Operators look at stored plates through a window in the cabinet's right wall. This part is the pane, and it must lie flush with the wall outside.

The wall is steel, 1.5 thick. Take x toward the rear from the cabinet's middle, and heights from the deck. The window runs from x = -280 to 280 and from 50 to 817 high. Its lower edge is level to x = -17, climbs at 45° to 187 high at x = 120, and runs level to the rear. Corners are R38, except R18 at the lower rear one.

Inside, turning racks come within 13.2 of the wall's outer face, so keep the pane within 10 of it. It is fitted at about 20 °C and lives between 10 and 40 °C. Forty a year.

To sit flush, the pane must fill the window and also lap behind the wall. I rout it from 6 mm tinted acrylic with a rebate all round. The rebate is 2.1 deep: 1.5 for the wall and 0.6 for a foam tape that bonds the pane and lets it move.

The remaining flange is 3.9 thick and reaches 12 past the window's edge, enough for a tape 9 wide. Overall the pane measures 584 x 791.

The raised part is 1 mm smaller than the window all round. Acrylic grows about 0.06 mm per metre and kelvin more than steel. Over 765 mm and 20 K that is 0.9 mm, or 0.45 at each edge, so the gap never closes.

All corners follow the window's at an even offset, so the gap looks the same everywhere. The inner face stands 7.2 clear of the racks.

The model, in CadQuery:

```python
"""Right pane. A rebate takes the wall's edge, so the pane lies flush outside; z = 0 is its inner face."""

import math
import cadquery as cq

DECK_Z = 145
SHEET = 1.5
WINDOW_Y, WINDOW_Z, WINDOW_R = 280, (195, 962), 38
STEP_Y, STEP_Z, STEP_R = 120, 332, 18
PANE_T, PANE_LAP, PANE_PLAY = 6, 12, 1
TAPE_T = 0.6
PANE_REBATE = SHEET + TAPE_T


def corners(body, points):
    return body.edges("|Z").filter(
        lambda edge: any(math.dist((edge.Center().x, edge.Center().y), point) < 0.01 for point in points)
    )


def window_plate(lap, thickness):
    """A side window, grown by the lap: x runs toward the rear from the cabinet's middle, y is the height above the deck."""
    y, low, high, step = WINDOW_Y + lap, WINDOW_Z[0] - lap - DECK_Z, WINDOW_Z[1] + lap - DECK_Z, STEP_Z - lap - DECK_Z
    knee = STEP_Y + lap * math.tan(math.radians(22.5))
    outside = [(-y, low), (knee - (step - low), low), (y, high), (-y, high)]
    plate = (
        cq.Workplane("XY")
        .polyline([*outside[:2], (knee, step), (y, step), *outside[2:]])
        .close()
        .extrude(thickness)
    )
    plate = corners(plate, outside).fillet(WINDOW_R + lap)
    plate = corners(plate, [(knee, step)]).fillet(WINDOW_R - lap)
    return corners(plate, [(y, step)]).fillet(STEP_R + lap)


lap = window_plate(PANE_LAP, PANE_T - PANE_REBATE)
light = window_plate(-PANE_PLAY, PANE_T)

result = lap.union(light)
```
